Air at up to 1.0 MPa, and 1.5 MPa at proof, drives this piston along a 20 mm bore. It also carries the magnet that works the position switches. Distances run rearward from its front face.
- Rod: 9.96 mm, with a shoulder at 8 mm (0.3 mm chamfer, 0.4 mm root radius). Then a 6.97 mm spigot to 16 mm, its last 2.8 mm drilled out to 5 mm. An O-ring on the rod seals from 4 to 5.3 mm.
- Magnet: split flexible ring, 19.4 x 14 x 3.8 mm.
- Seal: 14 mm inside, 20.5 mm outside when free, 2.2 mm wide. It must stay ahead of 13 mm.
- Front stop: a 14 mm land on the collar.
- Rear stop: the body's flat wall, at 16 mm. A 1.5 mm air drilling, centred at 14.5 mm, must stay open there, and air must reach the resting piston.
- Estimated stop blows: 2.9 kN front, 4.3 kN rear.
- Quantity: 50,000 a year.

Steel round the magnet would draw its field away from the switches, so the piston is aluminium 6061-T6. It is turned, with lands, grooves and rod socket in one chucking so that they run true, and then chromated.

Three lands of 19.9 mm guide it, with the magnet and seal in 14 mm grooves between them. The magnet sits over the rod's socket, where 2 mm of wall remains. The seal's groove ends at 11.6 mm, within its limit.

The last 2.5 mm is turned down to 18 mm, so the air drilling stays open. A 14 mm land, 0.5 mm high, takes the rear stop and lets air in round it.

The rod's shoulder seats in a 10 mm socket, 8 mm deep. A 0.4 mm chamfer clears its root radius and leaves 21 mm² of contact, about 205 MPa in the rear blow. That is the part's tightest place and needs a test. At the rear, a countersink of 9.2 mm receives the spigot's flared lip.

CAD program (OpenSCAD, mm):

```openscad
// Piston. Three lands, with the grooves for magnet and seal between them

$fn = 96;
eps = 0.01;

BORE = 20;  // H9, honed and hard anodised
STROKE = 20;
TRAVEL = STROKE + 0.3;  // stop to stop: within +1.0/0 of the stroke at the limits of the parts' lengths
EDGE = 0.3;  // lead-in chamfers
ROOT_R = 0.4;  // at turned shoulders
BODY_L = 31.5 + STROKE;
REAR_WALL = 4;  // left solid: the bore is blind
BORE_DEPTH = BODY_L - REAR_WALL;
LAND_AT = 0.5;
GUIDE_D = 10;
COLLAR_L = 10.7;
// stop lands of collar and piston, with an air relief round them
STOP_D = 14;
STOP_H = 0.5;
PISTON_AT = LAND_AT + COLLAR_L + TRAVEL;
PISTON_D = BORE - 0.1;
PISTON_L = BORE_DEPTH - PISTON_AT;
// leaves the rear port open
TAIL_D = 18;
TAIL_L = 2.5;
GROOVE_D = 14;  // under magnet and seal
MAGNET_GROOVE_AT = 2.5;
MAGNET_GROOVE_W = 4;
SEAL_GROOVE_AT = 9;
SEAL_GROOVE_W = 2.6;
SOCKET_DEPTH = 8;
SPIGOT_HOLE = 7;
// countersink that the rod is staked into
FLARE_D = 9.2;
FLARE_ANGLE = 30;
FLARE_DEPTH = (FLARE_D - SPIGOT_HOLE) / 2 / tan(FLARE_ANGLE);
SPIGOT_LEAD = ROOT_R;  // clears the radius at the rod's shoulder

tail_at = PISTON_L - TAIL_L;
tail_end = PISTON_L - STOP_H;

// Half section of a ring or groove that starts at depth.
module band(inner_d, outer_d, depth, width) {
    translate([inner_d / 2, -depth - width])
        square([(outer_d - inner_d) / 2, width]);
}

// Half section of the turned outside, with radii at the shoulders.
module outside() {
    offset(r = -ROOT_R) offset(delta = ROOT_R)
        polygon([
            [0, 0],
            [PISTON_D / 2 - EDGE, 0],
            [PISTON_D / 2, -EDGE],
            [PISTON_D / 2, -tail_at + EDGE],
            [PISTON_D / 2 - EDGE, -tail_at],
            [TAIL_D / 2, -tail_at],
            [TAIL_D / 2, -tail_end + EDGE],
            [TAIL_D / 2 - EDGE, -tail_end],
            [STOP_D / 2, -tail_end],
            [STOP_D / 2, -PISTON_L],
            [0, -PISTON_L]
        ]);
}

// Half section of the socket, the spigot hole and its flare.
module socket() {
    polygon([
        [-1, eps],
        [GUIDE_D / 2 + EDGE + eps, eps],
        [GUIDE_D / 2, -EDGE],
        [GUIDE_D / 2, -SOCKET_DEPTH],
        [SPIGOT_HOLE / 2 + SPIGOT_LEAD, -SOCKET_DEPTH],
        [SPIGOT_HOLE / 2, -SOCKET_DEPTH - SPIGOT_LEAD],
        [SPIGOT_HOLE / 2, -PISTON_L + FLARE_DEPTH],
        [FLARE_D / 2, -PISTON_L],
        [FLARE_D / 2, -PISTON_L - eps],
        [-1, -PISTON_L - eps]
    ]);
}

rotate_extrude()
    difference() {
        outside();
        band(GROOVE_D, BORE, MAGNET_GROOVE_AT, MAGNET_GROOVE_W);
        band(GROOVE_D, BORE, SEAL_GROOVE_AT, SEAL_GROOVE_W);
        socket();
    }
```
